Each flap of a sack gripper hangs on two arms, and this straight member of the arm carries the gripping blade. Measured from the flap's pivot, it lies on the edge of a 6 mm gusset that supports it from 38 mm behind the pivot to 112 mm in front, and it holds a 30 mm wide pad on the blade by two M8 screws at 238 and 279 mm. The blade must be adjustable by 5 mm either way along the arm to set its gap over the conveyor belt; 195 N presses square to the arm at 250 mm, every few seconds, and 160 pieces are needed a year.

Past the gusset's end at 112 mm the bar is a cantilever, with 195 N acting 138 mm out: 26.9 N m. A flat bar of 30 × 12 mm has a section modulus of 720 mm³, so it sees 37 MPa there. That is low on purpose, because the load repeats with every sack and the spot lies at the end of a weld. The bar gives only about 0.2 mm at the load.

I laser-cut it from 12 mm S355 plate, which makes the slots in the same step. Its 30 mm width matches the pad. It runs from 38 mm behind the pivot, where the gusset starts, to 296 mm, which leaves material beyond the outer slot.

The two slots are 9 mm wide for M8 and let the screws move 5 mm either way. They run along the bar, so they take no more of its width than round holes would, and they lie where the bending has nearly run out.

The model, in CadQuery:

```python
"""Arm bar."""

import cadquery as cq

CLEAR = {5: 5.5, 6: 6.6, 8: 9, 10: 11, 12: 13.5, 16: 17.5}  # ISO 273, medium
ARM_W = 30
ARM_T = 12
ARM_ROOT = -38
ARM_TIP = 296
BLADE_BOLTS, BLADE_SLIDE = (238, 279), 5

result = (
    cq.Workplane("XY")
    .box(ARM_TIP - ARM_ROOT, ARM_W, ARM_T, centered=(False, True, False))
    .translate((ARM_ROOT, 0, 0))
    .edges("|Z")
    .fillet(2)
)

slots = (
    cq.Workplane("XY")
    .pushPoints([(s, 0) for s in BLADE_BOLTS])
    .slot2D(2 * BLADE_SLIDE + CLEAR[8], CLEAR[8])
    .extrude(ARM_T)
)

result = result.cut(slots)
```
